Three leads leave the mower's moving nose through an opening in its rear wall, which is 3.2 mm thick there, and something has to close that opening round them. The leads come with their plugs already on, and the plugs only just pass the empty opening.

The opening is 10.6 mm wide and 5.4 high, with 2.5 mm corners. Taking its centre as datum, the leads cross it side by side at 0 and ±3.2 mm. Each is about 2 mm across; two of them are bundles of thin wires. Round the opening there is 0.9 mm free on the outside of the wall. On the inside a boss lies 1.5 mm below its lower edge.

The nose moves 10 mm at each bump and tugs lightly on the leads. Splash water and grass dust get about. It is fitted by hand from inside the nose, before that is shut. There are 40,000 openings a year.

A one-piece grommet can't go over plugs that fill the opening. So this is half a grommet, split through the middle of its three lead holes. Two equal halves close round the leads after these are threaded, and one mould makes both.

The neck is 0.25 mm oversize all round, so the wall presses the halves together and onto the leads. The holes are 2.2 mm across at 3.2 mm pitch, which leaves 1 mm of rubber between them.

From inside, a 1.5 mm thick head stops against the wall. It stands 0.9 mm beyond the opening, clear of the boss below. On the far side a bead 0.7 mm proud snaps through and tapers to a blunt nose that finds the opening. The neck between them is 3.3 mm long for the 3.2 mm wall.

EPDM is soft enough to push the bead through by thumb and it stands weather. Moulding in rubber gives the head and bead in one piece.

The part in build123d (millimetres):

```python
"""Lead plug. Half a grommet: two close round the nose's leads once these are threaded. z = 0 under its head"""

import math
from build123d import *

WALL = 3
LEAD_SLOT = (10.6, 5.4, 2.5)
LEAD_D, LEAD_PITCH = 2.2, 3.2  # the three ways through the grommet


def rectangle(x0, y0, x1, y1, r=0.0):
    return [(x0, y0, r), (x1, y0, r), (x1, y1, r), (x0, y1, r)]


def oblong(wide, high, r):
    return rectangle(-wide / 2, -high / 2, wide / 2, high / 2, r)


def outline(corners, z=0.0, grow=0.0):
    """A closed line through rounded corners, moved outward by grow."""
    points = [Vector(x, y, z) for x, y, _ in corners]
    hand = math.copysign(1, sum(p.cross(q).Z for p, q in zip(points, points[1:] + points[:1])))
    turns, edges = [], []
    for k, (point, (_, _, r)) in enumerate(zip(points, corners)):
        a, b = (point - points[k - 1]).normalized(), (points[(k + 1) % len(points)] - point).normalized()
        angle = math.atan2(a.cross(b).Z, a.dot(b))
        point = point + Vector(a.Y + b.Y, -a.X - b.X, 0) * (hand * grow / (1 + a.dot(b)))
        reach = max(r + grow * math.copysign(1, angle * hand), 0.3) * math.tan(abs(angle) / 2) if r else 0
        turns.append((point - a * reach, a, point + b * reach, reach))
    for (start, way, end, reach), following in zip(turns, turns[1:] + turns[:1]):
        edges += [Edge.make_tangent_arc(start, way, end)] if reach else []
        edges.append(Edge.make_line(end, following[0]))
    return Wire(edges)


def ruled(*rings):
    """A solid through like outlines, with true planes and cones between them where they allow it."""
    faces = [Face(rings[0]), Face(rings[-1])]
    for low, high in zip(rings, rings[1:]):
        for a, b in zip(low.edges(), high.edges()):
            p, q, r, s = a @ 0, a @ 1, b @ 1, b @ 0
            flat = a.geom_type == GeomType.LINE and abs((q - p).cross(s - p).normalized().dot(r - p)) < 1e-7
            faces.append(Face(Wire.make_polygon([p, q, r, s])) if flat else Face.make_surface_from_curves(a, b))
    return Solid(Shell(faces))


def block(corners, z0, z1, grow=0.0, lean=0.0, at=None):
    """A drafted prism. Its outline holds at height `at` (z0 if left out), and widens by lean for each mm upward."""
    at = z0 if at is None else at
    if not lean:
        return Solid.extrude(Face(outline(corners, z0, grow)), (0, 0, z1 - z0))
    return ruled(*[outline(corners, z, grow + lean * (z - at)) for z in (z0, z1)])


def peg(d, z0, z1, lean=0.0):
    """A round boss or core pin on the z axis: d across at z0, each side leaning out by lean toward z1."""
    length = abs(z1 - z0)
    base = Plane((0, 0, z0), x_dir=(1, 0, 0), z_dir=(0, 0, z1 - z0))
    return Solid.make_cone(d / 2, d / 2 + lean * length, length, base) if lean else Solid.make_cylinder(d / 2, length, base)


bead = WALL + 0.3
with BuildPart() as plug:
    add([block(oblong(*LEAD_SLOT), -1.5, 0, 0.9), block(oblong(*LEAD_SLOT), 0, bead, 0.25), block(oblong(*LEAD_SLOT), bead, bead + 2, 0.7, -0.4)])  # head, neck and bead
    split(bisect_by=Plane.XZ, keep=Keep.BOTTOM)
    with GridLocations(LEAD_PITCH, 0, 3, 1):
        add(peg(LEAD_D, -1.5, bead + 2), mode=Mode.SUBTRACT)

result = plug.part
```
